The front cover of a mobile robot is a thin formed ABS shell that rocks inward when it bumps into something. Two blocks hold its foot to the steel floor plate; this one is on the right. Datum: the floor point between the drive wheels; x outward to the right, y ahead, z up.

- Floor plate: top at z 48, rim at radius 226 mm; 5.5 mm holes at x 118, y 177 and at x 143, y 160, with M5 screws from below
- Cover: its inner face leans outward, from a radius of about 245 mm at z 48 to 257 at z 80, around 37° from straight ahead
- A steel bumper beam begins at z 137
- Bumps of up to 250 N on the cover, shared with a second block and the bumper
- The cover comes off for service
- Near the floor: dust and damp mopping
- 300 a year

The block joins a flat plate to a shell that is curved and leans outward. Printed in PA12 powder, it follows the curve and lean of that face, and needs no tool. It stands 1 mm off the face, and a gap-filling methacrylate fills the gap. The print strays by about 0.3 mm and the formed shell by about 0.5 mm, so with a thin glue line of 0.1 mm the two could foul by 0.7 mm; 1 mm leaves 0.2 to 1.8 mm for the glue. A jig holds block and cover in their places while it sets. Nylon also takes knocks and damp.

The foot is 10 mm thick and about 55 mm wide. It lies on the floor plate and runs out past its rim to the cover. Two 6 mm holes take M5 threaded inserts, 8 mm long, so the screws can be undone many times. They are 30 mm apart, which stops the block from turning.

The foot alone would give the glue a strip only 10 mm high, and a rocking cover would peel it. So a flange runs on up the cover to z 80, which makes the bond 32 mm high. It is only 4 mm thick, so it can bend a little with the shell. It ends far below the bumper beam.

CAD program (CadQuery, mm):

```python
"""Right front block.

The origin is the brief's datum, but x runs to the left and y to the rear here, so the block lies at negative x and y.
"""

import math
import cadquery as cq

WALL = 3  # of every formed cover
BOND = 1  # gap for a filling glue, as print and shell stray by up to 0.8 together
STATIONS = (0, 20, 40, 55, 70, 90)  # degrees from the middle of a cover
SLOT_Z = 226
FRONT_BOTTOM = 42
RUN_OUT = 12
LINE_Z = 180
LINE_W = 7
FRONT_ROWS = [  # from the top down: height, radius, each one number or one for each station
    (SLOT_Z + RUN_OUT, (254, 254, 255, 255, 254, 253)),
    (LINE_Z + LINE_W / 2 + 1, (271, 272, 272, 267, 261, 256)),
    ((150, 150, 148, 135, 128, 126), (275, 276, 276, 271, 264, 259)),
    ((127, 127, 124, 97, 82, 78), (276, 277, 276, 270, 263, 258)),
    (FRONT_BOTTOM - RUN_OUT, (232, 235, 243, 250, 252, 250))]
STEEL = 3
FLOOR_Z = 45
FLOOR_TOP = FLOOR_Z + STEEL
BLOCK_T, BLOCK_FLANGE = 10, 4
FRONT_SKIRT_SCREWS, FRONT_SKIRT_BLOCK = [(118, -177), (143, -160)], [(101, -177), (146, -146), (196, -214), (151, -245)]
FAR = 2000  # beyond the robot


def level(z):
    return cq.Workplane("XY", origin=(0, 0, z))


def dark_body(rows, way, wall):
    """Half of the dark hull; way is -1 at the front and 1 at the rear."""
    meridians = []
    for k in range(len(STATIONS)):
        line = [cq.Vector(r[k], z[k] if isinstance(z, tuple) else z) for z, r in rows]
        normals = [cq.Vector((b - a).y, -(b - a).x).normalized() for a, b in zip(line, line[1:])]
        inward = [
            cq.Vector(1 / normals[0].x, 0),
            *((a + b) * (1 / (1 + a.dot(b))) for a, b in zip(normals, normals[1:])),
            cq.Vector(1 / normals[-1].x, 0),
        ]
        meridians.append([p + n * wall for p, n in zip(line, inward)])
    curves = []
    for i in range(len(rows)):
        spots = [(math.radians(a), meridians[STATIONS.index(abs(a))][i]) for a in (*(-a for a in STATIONS[:0:-1]), *STATIONS)]
        points = [cq.Vector(p.x * math.sin(a), way * p.x * math.cos(a), p.y) for a, p in spots]
        ends = [cq.Vector(0, s * way * spots[0][1].x, 0) for s in (1, -1)]
        curve = cq.Edge.makeSpline(points, tangents=ends, parameters=[a for a, _ in spots], scale=False)
        curves.append(cq.Wire.assembleEdges([curve, cq.Edge.makeLine(points[-1], points[0])]))
    return cq.Workplane(obj=cq.Solid.makeLoft(curves, True))


def front_body(wall=0):
    return dark_body(FRONT_ROWS, -1, wall)


INSERT_L = {4: 6, 5: 8}


def insert_holes(z, spots, size):
    return level(z).pushPoints(spots).circle((size + 1) / 2).extrude(INSERT_L[size] + 2)


def skirt_block(body, corners, screws):
    spare = body(WALL + BOND + BLOCK_FLANGE).intersect(
        level(FLOOR_TOP + BLOCK_T).box(FAR, 2 * FAR, FAR, centered=(False, True, False))
    )
    return (
        level(FLOOR_TOP)
        .polyline(corners)
        .close()
        .extrude(32)
        .edges("|Z")
        .fillet(3)
        .intersect(body(WALL + BOND))
        .cut(spare)
        .cut(insert_holes(FLOOR_TOP, screws, 5))
    )


part = skirt_block(front_body, FRONT_SKIRT_BLOCK, FRONT_SKIRT_SCREWS)

result = part.mirror("YZ")
```
